Work in a 12 tonne shop press lies on a bed of two parallel beams, and each beam, 8,000 a year, has to take 63 kN at mid-span when the overload valve opens. Measured from its middle, it rests on 17 mm pins 245 mm to either side, and 12.7 mm arbor plates lie loose across its top. A steel plate 7.94 mm thick, 438 mm long and as deep as the beam stiffens its inner face against twist, and M12 tie bolts pass through both at mid-depth, 199 mm to either side. Beyond that plate the inner face slides along the posts, which measure 534 mm over their outer faces, whenever the user moves the bed in a damp garage.

The bed needs a flat top for the plates, a flat underside for the pins and a flat inner face to slide on. Rolled 80 × 45 mm channel with its flanges outward has all three, and needs only sawing and two holes.

Each pin carries 31.5 kN of the beam's load. At mid-span, channel and stiffening plate together see 31,500 N × 245 mm / 35,000 mm³ = 220 MPa, and I estimate 280 with twist, still to be tested. S355 takes that. A 65 mm channel would be lighter but reaches 330 MPa before any twist, too close to the yield of 355.

The length is 530 mm: 20 mm past each pin's axis, and 2 mm short of the posts' outer faces, so its ends don't stick out. The 13 mm tie holes sit at mid-depth, where bending stress is nil, so they cost the beam almost no strength. Powder coat protects it from damp.

The part in OpenSCAD (millimetres):

```openscad
// Bed channel.

$fn = 96;

// channel UPN 80
BEAM_H = 80;
BEAM_FLANGE = 45;
BEAM_WEB = 6;
BEAM_T = 8;
BEAM_ROOT = 8;
BEAM_SLOPE = 0.08;
TOE_R = 4;
M12_HOLE = 13;
BED_L = 530;
TIE_X = 199;
SIDES = [-1, 1];
BED_HOLES = [for (s = SIDES) [s * TIE_X, 0]];

eps = 0.01;

function arc(centre, radius, from, to, steps = 24) =
    [for (i = [0 : steps])
        let (a = from + (to - from) * i / steps)
        centre + radius * [cos(a), sin(a)]];

// Hot-rolled channel; its back lies on x = 0, and its flanges have their thickness halfway out.
module channel(depth, flange, web, thickness, slope, root) {
    inner = depth / 2 - thickness;
    tilt = atan(slope);
    root_x = web + root;
    toe_x = flange - TOE_R;
    root_y = inner + slope * (root_x - flange / 2) - root / cos(tilt);
    toe_y = inner + slope * (toe_x - flange / 2) + TOE_R / cos(tilt);

    module half() {
        polygon(concat(
            [[0, 0], [web, 0]],
            arc([root_x, root_y], root, 180, 90 + tilt),
            arc([toe_x, toe_y], TOE_R, tilt - 90, 0),
            [[flange, depth / 2], [0, depth / 2]]
        ));
    }

    union() {
        half();
        mirror([0, 1, 0]) half();
    }
}

module piece(length, holes) {
    difference() {
        rotate([90, 0, 90])
            linear_extrude(height = length, center = true)
                channel(BEAM_H, BEAM_FLANGE, BEAM_WEB, BEAM_T, BEAM_SLOPE, BEAM_ROOT);
        for (p = holes)
            translate([p[0], -eps, p[1]])
                rotate([-90, 0, 0])
                    cylinder(h = 2 * BEAM_WEB + eps, r = M12_HOLE / 2);
    }
}

piece(BED_L, BED_HOLES);
```
